Join a moving suction mouth to a fixed frame, airtight, in a floor robot. All sizes are from the floor under the robot's centre: x right, y forward, z up.

The mouth is a spout with a bore of 60 × 12 mm, its corners rounded to 2.5 mm, centred on x 0, z 34, and walls of about 2 mm that taper to 1.7 mm at the end; it ends at y −35.5. The frame's front face is at y −41.1, with an opening of the same size and place. The spout swings from −1.5° to 7° about an axis at y 32, z 18, so from its place at 0° its end rises 8 mm and moves 2.4 mm forward, or sinks 1.8 mm.

The brush unit that carries it, with its roller's axis at y −10, weighs only 2.5 N, so resist it as little as you can. The room ends at x ±41 and, below, at z 17, on an edge whose front is at y −39. Suction is 4,000 Pa, with dust and damp air. 60,000 a year.

The gap is under 6 mm and the shift is 8 mm, so a plain sleeve would be stretched hard. One deep fold stores the length instead: the wall runs out 8 mm from the collar and back, and unrolls as the spout rises.

The wall is about 0.8 mm of soft EPDM, which bears damp and repeated flexing. Suction bends the 8 mm side of the fold with only about 0.2 MPa. The stiffness is an estimated 2 N/mm at the roller at first, a lot for so light a unit, and must be tested.

A collar grips 2.3 mm of the spout, moulded slightly small so that it stays put while the glue sets. At the other end a flat flange is glued round the frame's opening. The crest reaches x ±40.4 and z 17.6, just inside the room. As the spout sinks 1.8 mm, the crest dips about half as far, to z 16.7. It then hangs only about 0.2 mm ahead of the room's lower edge, so the test must also show whether it rubs there.

It is pressed in a mould parted at the crest, and stripped off its core while the rubber stretches.

The model, in FreeCAD:

```python
"""Bellows."""

import math

import FreeCAD as App
import Part
from FreeCAD import Vector

MOUTH_X, MOUTH_Z, MOUTH_END = 30, (28, 40), -35.5
FRAME_Y = (-42.5, -41.1)


def mouth_outline(y, grow=0):
    x0, x1 = -MOUTH_X + 2.5, MOUTH_X - 2.5
    z0, z1 = MOUTH_Z[0] + 2.5, MOUTH_Z[1] - 2.5
    r = 2.5 + grow
    corners = []
    for x, z, start in ((x0, z0, 180), (x1, z0, 270), (x1, z1, 0), (x0, z1, 90)):
        angles = [math.radians(start + a) for a in (0, 45, 90)]
        corners.append([Vector(x + r * math.cos(a), y, z + r * math.sin(a)) for a in angles])
    edges = []
    for i, corner in enumerate(corners):
        following = corners[(i + 1) % 4]
        edges.append(Part.Arc(*corner).toShape())
        edges.append(Part.LineSegment(corner[2], following[0]).toShape())
    return Part.Wire(edges)


BELLOWS_OUTSIDE = [(MOUTH_END + 2.3, 2.4), (MOUTH_END + 0.3, 2.4), (MOUTH_END - 1.7, 10.4), (MOUTH_END - 3.3, 10.4), (FRAME_Y[1], 3.8)]
BELLOWS_INSIDE = [(MOUTH_END + 2.3, 1.6), (MOUTH_END - 0.3, 1.6), (MOUTH_END - 2.3, 9.6), (MOUTH_END - 2.7, 9.6), (FRAME_Y[1] + 0.8, 3.6)]


def round_mouth(sections):
    return Part.makeLoft([mouth_outline(y, grow) for y, grow in sections], True, True)


bellows = round_mouth(BELLOWS_OUTSIDE)
bellows = bellows.cut(round_mouth(BELLOWS_INSIDE))
pocket = Part.Face(mouth_outline(FRAME_Y[1])).extrude(Vector(0, MOUTH_END - FRAME_Y[1], 0))
bellows = bellows.cut(pocket)

result = bellows
Part.show(result)
```
